Under the ware stage of a bench pipetting instrument lie sensor wires and two frame bars. A surround must close this space at the front and sides.

Datum: the base plate's top, the centre line, and the front of the upright panel behind the stage.
- The stage and its front guard together cover 200 x 140 mm, with 4 mm radii at the front corners; the surround is flush with them. Their underside is 36 mm up.
- A spigot below them, 2 mm high, is set in 1.7 mm from that outline and locates the surround.
- The rear panel has 3.4 mm holes for M3 screws at x ±88, 18 mm up. The screws are driven from behind.
- The frame bars, 20 mm wide and 34 mm high at x ±58, run out at the back, with wires between them.
- The bars alone must carry the stage, which sees 960 N.
- Splashes, 70% ethanol; 300 a year.

This is a cover, so it should close the gap without taking any of the stage's 960 N. One strip of 1.5 mm aluminium 5052-H32 does that: laser cut, bent four times and anodised, with no mould or welding.

The strip is 35.8 mm high in a 36 mm space. The 0.2 mm gap keeps the load on the frame bars. Its inner face also clears the spigot by 0.2 mm, so the spigot places it without a tight fit.

At the back each end turns inward by 20 mm, leaving an opening 160 mm wide. The frame bars end at x ±68, so they pass with 12 mm to spare on each side. The returns lie against the rear panel and have 4.2 mm holes for M3 clinch nuts, because 1.5 mm of sheet holds only three turns of an M3 thread. The front bends have the 4 mm outer radius of the parts above.

The part in CadQuery (millimetres):

```python
"""Plinth. z = 0 is the base plate's top; the front of the rear panel is at y = 70."""

import cadquery as cq

WIDTH = 200
COLUMN_Y = 70
CLINCH_HOLE = 4.2
STAGE_Y = -70
PLINTH_H = 36
STAGE_R = 4
PLINTH_T = 1.5
PLINTH_RETURN = 20
PLINTH_NUTS = [(-88, 18), (88, 18)]


def plinth_block(inset):
    return (
        cq.Workplane("XY", origin=(0, (STAGE_Y + COLUMN_Y) / 2, 0))
        .rect(WIDTH - 2 * inset, COLUMN_Y - STAGE_Y - 2 * inset)
        .extrude(PLINTH_H - 0.2)
        .edges("|Z and <Y")
        .fillet(STAGE_R - inset)
        .edges("|Z and >Y")
        .fillet(2 * PLINTH_T - inset)
    )


back_opening = cq.Workplane("XY").box(
    WIDTH - 2 * PLINTH_RETURN, COLUMN_Y, PLINTH_H, centered=(True, False, False)
)
nut_holes = (
    cq.Workplane("XZ", origin=(0, COLUMN_Y, 0))
    .pushPoints(PLINTH_NUTS)
    .circle(CLINCH_HOLE / 2)
    .extrude(PLINTH_T)
)

result = plinth_block(0).cut(plinth_block(PLINTH_T)).cut(back_opening).cut(nut_holes)
```
